At the top of a joystick pole, an arm tilts up and down and is clamped by a hand lever. This part joins the pole to the arm's joint.

Datum: the top of the pole's 23 mm flange, on the pole's axis; y points away from the arm's joint.

- Peg: a steel pin 15.95 mm across rises 22 mm from the flange. An M6 thread crosses it along y at 14 mm height, and a 4 mm cross hole along x at 5 mm.
- Joint: the arm's knuckle has 20 radial teeth of 60°, between 14 and 27 mm across, centred on the M6 thread; with the arm level, one tooth points straight up. The teeth's middle plane must lie at y = −12.
- The lever's M6 stud passes through into the peg and pulls with 2.7 kN.
- Hold 50 N m about the stud and 50 N m about the pole.
- Hands reach over it from behind.
- Quantity: five a year.

Fifty newton metres on a small joint is too much for plain friction, so the head carries teeth that match the knuckle's. At their mean radius of 10.25 mm they take 4.9 kN. Their flanks, with friction, turn that into about 1.9 kN of parting force, below the stud's 2.7 kN.

I mill the head from 7075-T6 for the teeth's sake. Its front is flat, 10 mm from the axis, with the toothed boss on it; its back is a half round of 30 mm. The stud passes through it into the steel peg's thread.

A 16 mm bore, 22.5 mm deep, is bonded over the peg. A 4 mm cross hole takes a heavy spring pin. At 11.2 kN in double shear, it holds about 90 N m about the pole without the bond. The back's upper edges are rounded. About the pole, the joint begins to gape at about 12 N m, and the stud's 2.7 kN at 13.5 mm resists 36 N m before it tips on its rim. Beyond that the stud is stretched, with 3.7 kN at 50 N m; the full 50 N m must be tested.

CAD program (build123d, mm):

```python
"""Pole head."""

import math
from build123d import *

UP = (0, 0, 1)
ON = (Align.CENTER, Align.CENTER, Align.MIN)
LEAD_IN = 0.5
CLEAR = {3: 3.4, 4: 4.5, 5: 5.5, 6: 6.6}
HEAD_D, HEAD_H, HEAD_R, HEAD_FLAT, HEAD_BORE, HEAD_BORE_L, PIVOT_H = 30, 29, 5, 10, 16, 22.5, 14
HEAD_GROOVES, HEAD_GROOVE_W, HEAD_GROOVE_DEEP = (10, 15, 20), 1.5, 1  # they leave ribs on its back
HEAD_PIN_Z = 5
SPRING_PIN_D = 4  # nominal diameter: that of the drilled hole
ROSETTE_D, ROSETTE_BORE, ROSETTE_TEETH, ROSETTE_H, TOOTH_TIP, TOOTH_ANGLE = 27, 14, 20, 2, 0.8, 60  # heights to and over the teeth's middle plane
TOOTH_FLANK = math.tan(math.radians(TOOTH_ANGLE / 2))
TOOTH_SLOPE = math.tan(math.asin(math.tan(math.pi / 2 / ROSETTE_TEETH) / TOOTH_FLANK))  # of a groove's root


def place(origin, z_dir=UP, x_dir=None):
    return Plane(origin=origin, x_dir=x_dir, z_dir=z_dir).location


def make_rosette(turn):
    """Radial teeth on a boss that stands on z = 0. They hold the arm by their form, every 18 degrees: 50 N m part them with 1.9 kN, and the lever presses with 2.7 kN."""
    start, top, deep = ROSETTE_BORE / 2 - 2, ROSETTE_H + TOOTH_TIP, 2 * ROSETTE_H
    with BuildPart() as groove:
        with BuildSketch(Plane((0, 0, ROSETTE_H), x_dir=(0, 1, 0), z_dir=(1, 0, -TOOTH_SLOPE)).offset(start)):
            Polygon((0, 0), (deep * TOOTH_FLANK, deep), (-deep * TOOTH_FLANK, deep), align=None)
        extrude(amount=ROSETTE_D / 2 + 1 - start)
    with BuildPart() as rosette:
        Cylinder(ROSETTE_D / 2, top, align=ON)
        with PolarLocations(0, ROSETTE_TEETH, turn):
            add(groove.part, mode=Mode.SUBTRACT)
    return rosette.part


HEAD_ROSETTE = place((0, -HEAD_FLAT, PIVOT_H), (0, -1, 0), UP)
ON_TEETH = Location((0, 0, ROSETTE_H + TOOTH_TIP))

r = HEAD_D / 2
with BuildPart() as head:
    with BuildSketch():
        Circle(r)
        Rectangle(HEAD_D, HEAD_D, align=(Align.CENTER, Align.MAX), mode=Mode.SUBTRACT)
        Rectangle(HEAD_D, HEAD_FLAT, align=(Align.CENTER, Align.MAX))
    extrude(amount=HEAD_H)
    fillet(head.edges().group_by(Axis.Z)[-1].sort_by(Axis.Y)[1:], HEAD_R)
    with BuildSketch(*[Plane.XY.offset(z) for z in HEAD_GROOVES]):
        Rectangle(HEAD_D, 2 * HEAD_D)
        Circle(r - HEAD_GROOVE_DEEP, mode=Mode.SUBTRACT)
        Rectangle(HEAD_D - 2 * HEAD_GROOVE_DEEP, HEAD_D, align=(Align.CENTER, Align.MAX), mode=Mode.SUBTRACT)
    extrude(amount=HEAD_GROOVE_W / 2, both=True, mode=Mode.SUBTRACT)
    Cylinder(HEAD_BORE / 2, HEAD_BORE_L, align=ON, mode=Mode.SUBTRACT)
    Cone(HEAD_BORE / 2 + LEAD_IN, HEAD_BORE / 2, LEAD_IN, align=ON, mode=Mode.SUBTRACT)
    add(HEAD_ROSETTE * make_rosette(0))
    with Locations(HEAD_ROSETTE * ON_TEETH):
        CounterSinkHole(CLEAR[6] / 2, ROSETTE_BORE / 2, depth=HEAD_FLAT, counter_sink_angle=90)
    with Locations(place((0, 0, HEAD_PIN_Z), (1, 0, 0))):
        Hole(SPRING_PIN_D / 2)

result = head.part
```
